- This part takes the output of a robot joint's gearbox into the next arm member. Peak load: 98 Nm of torque, or 98 Nm of tilt from the neighbouring joint.
- Datum: the output bearing's front face, z = 0; positive goes into the gearbox.
- Bearing: Ø24 bore, 12 mm deep; twelve M4 threads on Ø42. Grease behind it mustn't escape through the bore.
- Arm member: Ø82 H8 socket, face at z = +1, floor at −10. Eighteen radial M2.5 screws enter at z = −2.5, the first 10° from a Ø3 dowel at radius 38. The dowel enters from the floor.
- A Ø14 cable tube runs through the centre and turns with this part.
- A fixed rubber lip rubs at z = 0, on about Ø79.
- The joint is taken apart for repair. Coffee splashes reach the outer seam.
- 1,500 a year.

The joint must carry 98 Nm through small threads that are used again after repairs. I turn the flange from 7075-T6 for thread strength, then drill it. Hard anodising gives the rear face a wear-resistant track for the rubber lip.

The Ø81.92 spigot slides into its socket. Its skirt is about 6 mm thick and stands on the floor, where a pressed dowel sets the angle. The radial threads lie level with the 5 mm web, so they can be 6.5 mm deep. At 225 N of friction a screw, they hold 18 × 225 × 0.041 = 166 Nm.

Twelve clearance holes take the M4 screws. Each must pass 98 / 0.021 / 12 = 390 N by friction.

A 7 mm hub centres the flange in the bearing. Its groove squeezes a 1.5 mm O-ring to 1.2 mm and closes the grease path. The Ø14.05 bore leaves a thin gap for bonding the tube.

CAD program (build123d, mm):

```python
"""Large output flange."""

import math
from dataclasses import dataclass
from functools import cache
from build123d import *

SLIP = 0.015
BOND = 0.025
RUN = 0.1
SHRINK = 0.045  # on the radius; half of it is left round a stator that is 60 K warmer
LEAD_IN, EDGE = 0.5, 0.3
M3_CLEAR = 3.4
CLEARANCE = {2.5: 2.9, 3: M3_CLEAR, 4: 4.5, 6: 6.6}
SEAM_LAP = 1
SEAM_RUN = 0.4
SOCKET_DEPTH = 11
SEAM_SCREW_AT = 3.5
SEAM_TAP = 6.5
SEAM_SCREW = 2.5
SPIGOT_WALL, SPIGOT_PLAY, FLOOR_LEDGE = 6, 0.04, 2  # the play is on the radius
DOWEL = 3
DOWEL_LENGTH = 8
CORD, CORD_GAP, CORD_GROOVE, REBATE = 1.5, 1.2, 2, 2.5  # O-rings, squeezed by a fifth
FACE_SEAL_SEAT = 1
SEAL = 4
WALL = 4
BRANCH_UNDER = 0.5
NOTCH_DEPTH = 6
TUBE_R = 7
FLANGE_WEB, FLANGE_HUB, HUB_GROOVE_Z = 5, 7, 3.5
BULKHEAD = 4
NOSE_GAP = 1
CARRIER_LAND_GAP = 0.2
PLATE = 5.5
PLATE_PILOT = 2
PLATE_WEB = 1.5
WAVE_GAP = 1
NUT = 7
SHAFT_NOSE = 5
SHAFT_THREAD = 4
COLLAR = 0.4
ENCODER_HUB = 3
ENCODER_RING = 3
ENCODER_GAP = 0.5
TUBE_BEYOND = 3
READER_GAP = 0.4
BRACKET = 4.5
BOARD = 1.6
TRACK_Z = ENCODER_HUB + ENCODER_GAP + ENCODER_RING
BITE_R = 8


@dataclass(frozen=True)
class Size:
    """One size of joint. Z runs from the output face to the cap; the branch points along X."""

    name: str
    r: float  # barrel
    branch_z: float
    branch_x: float
    top: float  # crown of the cap
    rim_low: float
    rim_high: float
    cap_angles: tuple
    cap_r: float
    seam_screws: int
    bolts: int  # round the reducer, and in its output
    reducer: int
    reducer_r: float
    reducer_length: float
    pilot_r: float  # of the motor carrier, in the bulkhead
    output_r: float  # crossed roller bearing: bore, raceway, outside at the face seal, width
    race_r: float
    body_r: float
    race: float
    output_screw: float
    output_screw_r: float
    output_screw_length: float
    cup_r: float
    teeth: float
    setback: float  # of cup and wave generator, from the reducer's rear face
    dish: float  # in the wave generator; the carrier's nose stands in it, with the lip seal and the front bearing
    bearing: str
    bearing_r: float
    bearing_ring_r: float
    bearing_width: float
    web_r: float
    stator_r: float
    rotor_r: float
    stack: float
    end_turns: float
    sleeve: float
    brake: float
    brake_screw_length: float
    rated: float
    peak: float

    bore_r = property(lambda j: j.r - WALL)
    branch_r = property(lambda j: j.r - BRANCH_UNDER)
    neck_r = property(lambda j: j.branch_r - SHELL_SEAT - RUN)
    lap_r = property(lambda j: j.neck_r + SEAM_RUN)
    socket_r = property(lambda j: j.r - 5)
    spigot_r = property(lambda j: j.socket_r - SPIGOT_PLAY)
    throat_r = property(lambda j: j.socket_r - FLOOR_LEDGE)
    dowel_r = property(lambda j: j.socket_r - SPIGOT_WALL / 2)
    bolt_r = property(lambda j: j.bore_r - 3.5)
    flange_r = property(lambda j: j.bore_r - 0.5)
    mouth_r = property(lambda j: j.bore_r + FACE_SEAL_SEAT)
    rebate_r = property(lambda j: j.pilot_r - REBATE)
    groove_r = property(lambda j: j.output_r - CORD_GAP)
    hub_cord_r = property(lambda j: j.output_r - CORD)
    stator_seat_r = property(lambda j: j.stator_r - SHRINK)
    sleeve_r = property(lambda j: j.stator_r + j.sleeve)
    bite_r = property(lambda j: j.sleeve_r + BITE_R + 0.2)
    plate_bite_r = property(lambda j: j.stator_r + BITE_R + 0.5)
    lead_r = property(lambda j: j.stator_r - 2.7)
    hub_r = property(lambda j: j.bearing_r + 2)
    rotor_seat_r = property(lambda j: j.bearing_ring_r - COLLAR)
    carrier_z = property(lambda j: j.reducer_length + BULKHEAD)
    gear_z = property(lambda j: j.reducer_length - j.setback)
    shoulder_z = property(lambda j: j.gear_z - j.dish)
    nose_z = property(lambda j: j.shoulder_z + NOSE_GAP)
    land_z = property(lambda j: j.reducer_length + CARRIER_LAND_GAP)
    front_bearing_z = property(lambda j: j.nose_z + SEAL + 1)
    floor_z = property(lambda j: j.front_bearing_z + j.bearing_width)
    stack_z = property(lambda j: j.floor_z + 0.5 + j.end_turns)
    plate_z = property(lambda j: j.stack_z + j.stack + j.end_turns + 0.5 + PLATE_PILOT)
    brake_z = property(lambda j: j.plate_z + PLATE)
    rear_bearing_z = property(lambda j: j.brake_z - PLATE_WEB - WAVE_GAP - j.bearing_width)
    hub_z = property(lambda j: min(j.rear_bearing_z, j.plate_z - PLATE_PILOT) - LEAD_IN)
    generator_z = property(lambda j: j.shoulder_z - j.teeth)
    shaft_z = property(lambda j: j.generator_z - SHAFT_NOSE)
    relief_z = property(lambda j: j.shaft_z + SHAFT_THREAD)
    nut_z = property(lambda j: j.generator_z - NUT)
    encoder_z = property(lambda j: j.brake_z + j.brake + ENCODER_GAP)
    shaft_end_z = property(lambda j: j.encoder_z + ENCODER_HUB)
    track_z = property(lambda j: j.encoder_z + TRACK_Z)
    tube_end_z = property(lambda j: j.track_z + TUBE_BEYOND)
    reader_z = property(lambda j: j.track_z + READER_GAP)
    bracket_z = property(lambda j: j.reader_z + BOARD)
    board_z = property(lambda j: j.bracket_z + BRACKET)
    seat_z = property(lambda j: j.top - NOTCH_DEPTH)
    seam_angles = property(lambda j: [(k + 0.5) * 360 / j.seam_screws for k in range(j.seam_screws)])
    bolt_angles = property(lambda j: [(k + 0.5) * 360 / j.bolts for k in range(j.bolts)])

    @property
    def rim(j):
        """The slanted plane in which housing and cap meet."""
        rise = j.rim_high - j.rim_low
        return Plane((0, 0, j.rim_low + rise / 2), x_dir=(2 * j.r, 0, rise), z_dir=(-rise, 0, 2 * j.r))

    @property
    def branch(j):
        """The face of the branch's socket: Z points out of it, X to its dowel."""
        return Plane((j.branch_x, 0, j.branch_z), x_dir=(0, 0, 1), z_dir=(1, 0, 0))


LARGE = Size("Large", r=46, branch_z=57, branch_x=63, top=121, rim_low=71, rim_high=105, cap_angles=(45, 135, 225, 315), cap_r=38.5,
             seam_screws=18, bolts=12, reducer=25, reducer_r=42.5, reducer_length=46, pilot_r=35.5, output_r=12, race_r=29, body_r=35, race=12,
             output_screw=4, output_screw_r=21, output_screw_length=12, cup_r=31, teeth=9, setback=1, dish=8,
             bearing="6804", bearing_r=16, bearing_ring_r=11.9, bearing_width=7, web_r=13.5,
             stator_r=34.5, rotor_r=22.5, stack=18, end_turns=3, sleeve=2, brake=14, brake_screw_length=20, rated=84, peak=98)
SHELL_SEAT = 2


def polar(r, angle, z=0):
    return Vector(r * math.cos(math.radians(angle)), r * math.sin(math.radians(angle)), z)


def around(r, angles, z=0):
    return [Location(polar(r, a, z), (0, 0, a)) for a in angles]


def radial(r, angle, z):
    """A place on a barrel: Z points outward, X along the barrel."""
    return Plane(polar(r, angle, z), x_dir=(0, 0, 1), z_dir=polar(1, angle)).location


def chamfered(points):
    """An outline of (r, z) corners; a third number chamfers that corner."""
    out = []
    for k, p in enumerate(points):
        if len(p) == 2:
            out.append(p)
            continue
        for q in (points[k - 1], points[(k + 1) % len(points)]):
            share = p[2] / math.dist(p[:2], q[:2])
            out.append((p[0] + (q[0] - p[0]) * share, p[1] + (q[1] - p[1]) * share))
    return out


def section(points, at=Plane.XY):
    """The half section of a round piece about the Z axis of a plane."""
    return Face(Wire.make_polygon([at.from_local_coords((r, 0, z)) for r, z in chamfered(points)]))


def turn(points, at=Plane.XY, mode=Mode.ADD):
    revolve(section(points, at), Axis(at.origin, at.z_dir), mode=mode)


def holes(places, d, depth):
    """Holes that go down from each place."""
    with Locations(*places):
        Cylinder(d / 2, depth, align=(Align.CENTER, Align.CENTER, Align.MAX), mode=Mode.SUBTRACT)


FLIP = Rot(180, 0, 0)


def seam_places(j, r):
    return [radial(r, a, -SEAM_SCREW_AT) for a in j.seam_angles]


def dowel_place(j):
    return Pos(j.dowel_r, 0, -SOCKET_DEPTH)


def cut_spigot(j, at):
    """Tapped holes and dowel hole of the spigot; `at` is the face of the arm member's socket."""
    holes([at.location * place for place in seam_places(j, j.spigot_r)], SEAM_SCREW, SEAM_TAP)
    holes([at.location * dowel_place(j) * FLIP], DOWEL - 0.02, DOWEL_LENGTH / 2)


def output_flange_section(j):
    """Its rear face is hard anodised as the face seal's track; the O-ring on its hub shuts the grease in."""
    end, rim, hole, hub = SEAM_LAP - SOCKET_DEPTH, j.socket_r - SPIGOT_WALL, TUBE_R + BOND, j.output_r - SLIP
    return [(hole, -FLANGE_WEB, EDGE), (rim, -FLANGE_WEB), (rim, end, EDGE), (j.spigot_r, end, LEAD_IN), (j.spigot_r, 0, EDGE), (hub, 0),
            (hub, HUB_GROOVE_Z), (j.groove_r, HUB_GROOVE_Z), (j.groove_r, HUB_GROOVE_Z + CORD_GROOVE), (hub, HUB_GROOVE_Z + CORD_GROOVE),
            (hub, FLANGE_HUB, LEAD_IN), (hole, FLANGE_HUB, EDGE)]


@cache
def output_flange(j):
    with BuildPart() as piece:
        turn(output_flange_section(j))
        holes(around(j.output_screw_r, j.bolt_angles), CLEARANCE[j.output_screw], FLANGE_WEB)
        cut_spigot(j, Plane.XY.offset(SEAM_LAP))
    return piece.part


result = output_flange(LARGE)
```
